The body of a small air gripper is its cylinder, jaw guide and mount. Sizes in mm from the middle of the base, z toward the jaws, x along their travel.

- Piston: 16 H8 bore, landing at z 2, seal running from z 13 to 26.5; 8 bar through M3 ports at z 11 and 29 on one narrow side.
- Cap: 16.6 across, z 31.55 to 34.45, under a 17 plate with M3 screws at x ±11.5.
- Levers: 5 thick, on 2.5 pins at x ±17, z 45.4.
- Jaws: 9.965 thick, grooves z 54 to 57.7, web 5.8; each bears 150 N along z and 8 N m.
- Machine: M4 threads 25 apart, in the base and at z 7.5 in both broad faces, 7 H8 seats.
- Switch slots in both narrow faces: mouth 5.5, inside 6.5, depth 4.5.
- From z 38, a 47 x 22 band and covers leave 44 x 19.4, up to z 59.1. The rear cover (+y) has latches from z 41 to 44, which reach in to x ±20.9 and hook into the switch slots with barbs to x ±20.3.
- 10,000 a year, 5 to 60 °C.

The switch slots run the full length, so an extruded 6061-T6 profile brings them along. It is sawn, milled and hard anodised, which gives piston and jaws a hard surface to slide on.

I bore from the jaw end and leave a closed 2 mm floor. The bore widens from 16 to 16.6 and 17.2 mm with cones at 30 degrees to the axis, so O-rings pass the duct's mouth and the slot edges unharmed. A scallop 0.5 mm deep leads the lower port's air under the piston when it is down. The lower duct passes 0.75 mm above an M4 thread.

Above z 38 two cheeks carry the pins and the ribs for the jaws' grooves. The entry bore interrupts the ribs and leaves about 14 mm to each jaw. The jaw slot is cut 10.025 mm wide and finishes at 10 after the coat, for 0.035 mm of side play. The levers run in a 5.5 mm channel between the cheeks. Their pin holes are cut at 2.505 mm and finish at 2.48 after the coat, which presses the 2.5 mm pins by 0.02 mm. Cut at 2.48 mm, they would finish at 2.455 and press the pins by 0.045 mm.

The part in CadQuery (millimetres):

```python
"""Housing."""

import math
import cadquery as cq

WIDTH, THICK = 47.0, 22.0
ARCH = 0.9  # rise of the narrow faces
CORNER_R = 0.3
SHOULDER_Z = 38.0
BAND_H = 3.0
COVER_Z = SHOULDER_Z + BAND_H
LEAD_IN = 0.3
COAT = 0.025  # what the coat takes from a bore or slot
FOR_COAT = COAT + 0.01  # seats and bores are cut so much over size, and finish in the middle of H8
SWITCH_MOUTH, SWITCH_W = 5.5, 6.5
SWITCH_LIP, SWITCH_DEEP = 1.1, 4.5
MOUNT_PITCH, MOUNT_Z = 25.0, 7.5
M4, M4_CORE, M4_SINK = 4.0, 3.3, 4.4
SEAT_D, SEAT_DEEP, SEAT_EDGE = 7.0, 1.6, 0.15
CROSS_THREAD = 8.5  # from each broad face
BASE_THREAD, BASE_DRILL = 7.5, 9.0
PORT_Y, PORT_ZS = -7.0, (11.0, 29.0)
M3, M3_CORE, M3_SINK = 3.0, 2.5, 3.3
SPOT_W, SPOT_DEEP = 7.0, 0.8  # sealing faces, which run out toward the front
PORT_X = SPOT_DEEP - WIDTH / 2
PORT_THREAD, PORT_DRILL = 5.5, 7.5
DUCT_D, DUCT_LONG = 1.5, 19.4  # drilling from port to bore
DRILL_POINT = 140
BORE = 16.0
FLOOR_Z = 2.0
MOUTH_D, STEP_Z = 16.6, 28.2  # takes the cap; the upper duct opens into it, where the piston's seal passes without touching
ENTRY_D = 17.2  # through the head, so that the cap's seal clears the edges of the slots
SEAL_LEAD, SEAL_LEAD_ANGLE = 0.25, 30
AIRWAY_D, AIRWAY_DEEP = 12.0, 0.5  # scallop that takes the lower duct's air past the guide ring and under the piston
AIRWAY_Z, AIRWAY_H = FLOOR_Z + 0.4, 9.5
AIRWAY_ANGLE = math.degrees(math.atan2(PORT_Y, -math.sqrt((BORE / 2) ** 2 - PORT_Y**2)))
AIRWAY_OFFSET = (BORE - AIRWAY_D) / 2 + AIRWAY_DEEP
PIVOT_X, PIVOT_Z = 17.0, 45.4
LEVER_T = 5.0
PIN_D = 2.5
PIN_SEAT_D = PIN_D - 0.02 + COAT  # finishes 0.02 under the pin after the coat
GUIDE_W = 10.0
GUIDE_PLAY = COAT + 0.01  # each jaw's grooves are ground to suit the ribs of its anodised housing
JAW_Z = 47.7
GROOVE_Z, GROOVE_W, WEB_T = 6.3, 3.7, 5.8
GROOVE_R = 0.3
HEAD_W, HEAD_T, HEAD_R, HEAD_Z = 43.8, 19.2, 1.4, 59.0
CHANNEL_W = LEVER_T + 0.5  # room for the thickest plate
CHANNEL_X, CHANNEL_FLARE = WIDTH / 2 - SWITCH_DEEP, 0.45  # where it opens into the switch slots, and its lead-in there
T_SLOT_W = GUIDE_W + COAT
RIB_GAP = WEB_T + 2 * GROOVE_R + 0.1
RIB_Z, RIB_H = JAW_Z + GROOVE_Z + GUIDE_PLAY / 2, GROOVE_W - GUIDE_PLAY
GUIDE_FLOOR_Z = JAW_Z - 0.3
LATCH_DEEP, LATCH_H = 1.1, 3.4  # grooves for the rear cover's latches
PLATE_Z = 34.45
SCREW_PITCH, RECESS_W = 23.0, 6.2
SCREW_THREAD, SCREW_DRILL = 6.0, 7.5
UP = (True, True, False)
LEAD_SLOPE = math.tan(math.radians(SEAL_LEAD_ANGLE))


def housing_section():
    """The extruded profile, with its two switch slots."""
    # Flat broad faces and arched narrow ones
    x, y = WIDTH / 2 - ARCH, THICK / 2
    body = (
        cq.Workplane("XY")
        .moveTo(x, -y)
        .threePointArc((WIDTH / 2, 0), (x, y))
        .lineTo(-x, y)
        .threePointArc((-WIDTH / 2, 0), (-x, -y))
        .close()
        .extrude(HEAD_Z)
        .edges("|Z")
        .fillet(CORNER_R)
    )
    slots = (
        cq.Workplane("XY")
        .rarray(WIDTH - SWITCH_LIP - SWITCH_DEEP, 1, 2, 1)
        .rect(SWITCH_DEEP - SWITCH_LIP, SWITCH_W)
        .extrude(HEAD_Z)
        .edges("|Z")
        .fillet(CORNER_R)
    )
    mouths = cq.Workplane("XY").rarray(WIDTH, 1, 2, 1).rect(SWITCH_DEEP, SWITCH_MOUTH).extrude(HEAD_Z)
    return body.cut(slots).cut(mouths)


def point_of(d):
    """Length of a drill's point."""
    return d / 2 / math.tan(math.radians(DRILL_POINT / 2))


def round_tool(*steps):
    """A body of revolution through (diameter, depth) steps; it goes down from z = 0."""
    outline = [(d / 2, -depth) for d, depth in steps]
    closing = [(0, z) for r, z in (outline[-1], outline[0]) if r]
    return cq.Workplane("XZ").polyline(outline + closing).close().revolve(360, (0, 0, 0), (0, 1, 0)).val()


def sunk(d, sink, depth=0.0):
    """Steps of a hole's 90 degree countersink."""
    return [(sink, depth), (d, depth + (sink - d) / 2)]


def sleeve_seat(d, thread):
    """Steps of a centring sleeve's seat and the M4 thread under it."""
    return [*sunk(d, d + 2 * SEAT_EDGE), (d, SEAT_DEEP), *sunk(M4, M4_SINK, SEAT_DEEP), (M4, thread)]


def seal_lead(d, depth):
    """Steps of the cone that leads an O-ring into a bore."""
    return [(d + 2 * SEAL_LEAD, depth), (d, depth + SEAL_LEAD / LEAD_SLOPE)]


housing = housing_section()

# Head, set back for band and covers
stepped = (
    cq.Workplane("XY")
    .box(HEAD_W, HEAD_T, HEAD_Z, centered=UP)
    .edges("|Z")
    .fillet(HEAD_R)
    .faces(">Z")
    .edges()
    .chamfer(LEAD_IN)
    .union(cq.Workplane("XY").box(2 * WIDTH, 2 * THICK, SHOULDER_Z, centered=UP))
)
housing = housing.intersect(stepped)

# T-slot for the jaws, and the levers' channel under it
ribs = (
    cq.Workplane("XY", origin=(0, 0, RIB_Z))
    .rarray(1, (T_SLOT_W + RIB_GAP) / 2, 1, 2)
    .box(2 * WIDTH, (T_SLOT_W - RIB_GAP) / 2, RIB_H, centered=UP)
)
t_slot = cq.Workplane("XY", origin=(0, 0, GUIDE_FLOOR_Z)).box(2 * WIDTH, T_SLOT_W, HEAD_Z, centered=UP).cut(ribs)
housing = housing.cut(t_slot)
channel = cq.Workplane("XY", origin=(0, 0, SHOULDER_Z)).rect(WIDTH, CHANNEL_W).extrude(HEAD_Z)
for side in (-1, 1):
    inner, outer = side * (CHANNEL_X - CHANNEL_FLARE), side * (CHANNEL_X + CHANNEL_FLARE)
    flare = (
        cq.Workplane("XY", origin=(0, 0, SHOULDER_Z))
        .polyline([(inner, -CHANNEL_W / 2), (outer, -CHANNEL_W / 2 - CHANNEL_FLARE),
                   (outer, CHANNEL_W / 2 + CHANNEL_FLARE), (inner, CHANNEL_W / 2)])
        .close()
        .extrude(HEAD_Z)
    )
    channel = channel.union(flare)
housing = housing.cut(channel)

# Recess and threads for the cap plate
housing = housing.cut(
    cq.Workplane("XY", origin=(0, 0, PLATE_Z)).slot2D(SCREW_PITCH + RECESS_W, RECESS_W).extrude(HEAD_Z)
)
screw = round_tool(*sunk(M3, M3_SINK), (M3, SCREW_THREAD), (M3_CORE, SCREW_THREAD), (M3_CORE, SCREW_DRILL),
                   (0, SCREW_DRILL + point_of(M3_CORE)))
housing = housing.cut(
    cq.Workplane("XY", origin=(0, 0, PLATE_Z))
    .rarray(SCREW_PITCH, 1, 2, 1)
    .eachpoint(lambda loc: screw.moved(loc), True)
)

# Blind bore: entry, mouth and cylinder 16 H8
plate, step, floor = (HEAD_Z - z for z in (PLATE_Z, STEP_Z, FLOOR_Z))
entry, mouth, bore = (d + FOR_COAT for d in (ENTRY_D, MOUTH_D, BORE))
cylinder = round_tool(*sunk(entry, entry + 2 * LEAD_IN), (entry, plate), *seal_lead(mouth, plate), (mouth, step),
                      *seal_lead(bore, step), (bore, floor))
housing = housing.cut(cq.Workplane(obj=cylinder).translate((0, 0, HEAD_Z)))
housing = housing.cut(
    cq.Workplane("XY", origin=(0, 0, AIRWAY_Z))
    .polarArray(AIRWAY_OFFSET, AIRWAY_ANGLE, 360, 1)
    .circle(AIRWAY_D / 2)
    .extrude(AIRWAY_H)
)

# Mounting holes and pin holes, from both broad faces
cross_hole = round_tool(*sleeve_seat(SEAT_D + FOR_COAT, CROSS_THREAD), (M4_CORE, CROSS_THREAD), (M4_CORE, THICK / 2))
pin_hole = round_tool(*sunk(PIN_SEAT_D, PIN_SEAT_D + 2 * LEAD_IN), (PIN_SEAT_D, HEAD_T / 2))
for side in (-1, 1):
    housing = housing.cut(
        cq.Workplane(cq.Plane((0, side * THICK / 2, MOUNT_Z), (1, 0, 0), (0, side, 0)))
        .rarray(MOUNT_PITCH, 1, 2, 1)
        .eachpoint(lambda loc: cross_hole.moved(loc), True)
    )
    housing = housing.cut(
        cq.Workplane(cq.Plane((0, side * HEAD_T / 2, PIVOT_Z), (1, 0, 0), (0, side, 0)))
        .rarray(2 * PIVOT_X, 1, 2, 1)
        .eachpoint(lambda loc: pin_hole.moved(loc), True)
    )

# Mounting holes in the base
base_hole = round_tool(*sleeve_seat(SEAT_D + FOR_COAT, BASE_THREAD), (M4_CORE, BASE_THREAD), (M4_CORE, BASE_DRILL),
                       (0, BASE_DRILL + point_of(M4_CORE)))
housing = housing.cut(
    cq.Workplane(cq.Plane((0, 0, 0), (1, 0, 0), (0, 0, -1)))
    .rarray(MOUNT_PITCH, 1, 2, 1)
    .eachpoint(lambda loc: base_hole.moved(loc), True)
)

# Ports and their ducts
housing = housing.cut(
    cq.Workplane("YZ", origin=(PORT_X, 0, 0))
    .pushPoints([(PORT_Y - SPOT_W / 2, z) for z in PORT_ZS])
    .slot2D(2 * SPOT_W, SPOT_W)
    .extrude(-SPOT_DEEP)
)
port = round_tool(*sunk(M3, M3_SINK), (M3, PORT_THREAD), (M3_CORE, PORT_THREAD), (M3_CORE, PORT_DRILL),
                  (DUCT_D, PORT_DRILL + point_of(M3_CORE - DUCT_D)), (DUCT_D, DUCT_LONG), (0, DUCT_LONG + point_of(DUCT_D)))
housing = housing.cut(
    cq.Workplane(cq.Plane((PORT_X, PORT_Y, 0), (0, 0, 1), (-1, 0, 0)))
    .pushPoints([(z, 0) for z in PORT_ZS])
    .eachpoint(lambda loc: port.moved(loc), True)
)

# Latch grooves across the ends of the rear cheek
housing = housing.cut(
    cq.Workplane("XY", origin=(0, THICK / 2, COVER_Z))
    .rarray(HEAD_W, 1, 2, 1)
    .box(2 * LATCH_DEEP, THICK, LATCH_H, centered=UP)
)

result = housing
```
